Between a slewing bearing and the load plate above it, this gear turns the plate and carries its weight: 400 kg, up to 100 mm off centre. Datum is the bearing's top face. The turning inner ring has a 115 mm bore, reaches out to 178 mm and has twelve M8 threads on a 139 mm circle. The fixed outer ring is level with it, 240 mm across, with twelve screws on a 217 mm circle that must stay within reach. The plate's underside lies at 20.06 mm. A 23-tooth pinion of module 2, 50 mm over its tips, stands 161 mm from the axis with teeth from 3.5 to 18 mm. Peak torque is 160 N m at up to 10 rpm. A proximity switch looks up from -1.5 mm at 126 mm radius to find one position. Cameras need 100 mm clear through the middle; a fixed tube round their view, 108 mm across, stands up inside the gear to 15.3 mm. One per machine, 400 a year.

At 161 mm centres the pinion's 23 teeth leave 138 for the gear. The tooth force is 160 / 0.138 = 1,160 N; on a 12.5 mm face that is roughly 100 MPa at the root. At 10 rpm C45 manages without hardening, so I turn the blank and hob it.

A 4 mm spigot centres it in the bearing's bore. Only a hub of 164 mm touches the inner ring; beyond it the underside is raised 4.5 mm, clear of the fixed ring. On top, the plate rests on a seat 264 mm across, while the teeth stop 3 mm lower. That step lets the pinion's tips, which reach in to 136 mm radius, run past the seat. Twelve clearance holes pass M8 screws from the plate into the bearing, and twelve 22 mm windows let a key reach the outer ring's screws. One M5 hole takes a screw whose head the switch sees. The 111 mm bore keeps the view open and turns round the camera tube with 1.5 mm to spare on each side.

The part in CadQuery (millimetres):

```python
"""Ring gear."""

import math
import cadquery as cq

T8 = 7.94
CLEAR = {3: 3.4, 4: 4.5, 5: 5.5, 6: 6.6, 8: 9, 10: 11}
LEAD_IN = 0.5
PLATE_TOP = 250
MAT_T = 3
PLATE_Z = PLATE_TOP - MAT_T - T8
DECK_TOP = 195
SLEW = (115, 240, 28)
SLEW_PCD = (139, 217)
SLEW_SEAT = 4
SLEW_SCREWS = 12
SLEW_Z = DECK_TOP - SLEW_SEAT
GEAR_Z = SLEW_Z + SLEW[2]
GEAR_H = PLATE_Z - GEAR_Z
MODULE = 2
GEAR_TEETH = 138
BACKLASH = 0.1
GEAR_BORE, GEAR_SPIGOT, GEAR_HUB, GEAR_SEAT, GEAR_FACE = 111, 4, 164, 264, (4.5, 17)
HOME_R, HOME_ANGLE, HOME_M = 126, 225, 5
HOME_AT = (HOME_R * math.cos(math.radians(HOME_ANGLE)), HOME_R * math.sin(math.radians(HOME_ANGLE)))


def circle_of(diameter, count, start=0, about=(0, 0)):
    return [(about[0] + diameter / 2 * math.cos(a), about[1] + diameter / 2 * math.sin(a)) for a in (math.radians(start + 360 * k / count) for k in range(count))]


def turned(profile):
    """Revolves (diameter, z) points about Z."""
    return cq.Workplane("XZ").polyline([(d / 2, z) for d, z in profile]).close().revolve(360, (0, 0, 0), (0, 1, 0))


def gear_plan(teeth):
    pitch_r, angle = MODULE * teeth / 2, math.radians(20)
    base_r, tip_r, root_r = pitch_r * math.cos(angle), pitch_r + MODULE, pitch_r - 1.25 * MODULE
    mid_r = (root_r + tip_r) / 2

    def involute(a):
        return math.tan(a) - a

    def half(r):
        return (math.pi * MODULE / 2 - BACKLASH) / (2 * pitch_r) + involute(angle) - involute(math.acos(base_r / r))

    def at(r, side, k):
        a = 2 * math.pi * k / teeth + side * half(r)
        return cq.Vector(r * math.cos(a), r * math.sin(a), 0)

    edges = []
    for k in range(teeth):
        edges += [
            cq.Edge.makeThreePointArc(at(root_r, -1, k), at(mid_r, -1, k), at(tip_r, -1, k)),
            cq.Edge.makeLine(at(tip_r, -1, k), at(tip_r, 1, k)),
            cq.Edge.makeThreePointArc(at(tip_r, 1, k), at(mid_r, 1, k), at(root_r, 1, k)),
            cq.Edge.makeLine(at(root_r, 1, k), at(root_r, -1, (k + 1) % teeth)),
        ]
    return cq.Wire.assembleEdges(edges)


PLATE_SCREWS = circle_of(SLEW_PCD[0], SLEW_SCREWS, 180 / SLEW_SCREWS)
GEAR_BELOW = [(SLEW[0] - 1, -GEAR_SPIGOT), (SLEW[0] - 0.04, LEAD_IN - GEAR_SPIGOT), (SLEW[0] - 0.04, 0), (GEAR_HUB, 0), (GEAR_HUB, GEAR_FACE[0])]
GEAR_ABOVE = [(GEAR_SEAT, GEAR_FACE[0]), (GEAR_SEAT, GEAR_H)]
GEAR_WINDOW_D, GEAR_WINDOWS = 22, circle_of(SLEW_PCD[1], SLEW_SCREWS)

hub = turned([(0, -GEAR_SPIGOT), *GEAR_BELOW, *GEAR_ABOVE, (0, GEAR_H)])
toothed = (
    cq.Workplane("XY")
    .add(gear_plan(GEAR_TEETH))
    .toPending()
    .extrude(GEAR_FACE[1] - GEAR_FACE[0])
    .translate((0, 0, GEAR_FACE[0]))
)

gear = (
    hub.union(toothed)
    .faces(">Z")
    .workplane(origin=(0, 0, 0))
    .hole(GEAR_BORE)
    .pushPoints(PLATE_SCREWS)
    .hole(CLEAR[8])
    .pushPoints(GEAR_WINDOWS)
    .hole(GEAR_WINDOW_D)  # reach the bearing's screws
    .pushPoints([HOME_AT])
    .hole(HOME_M)  # the home switch sees this screw's head
)

result = gear
```
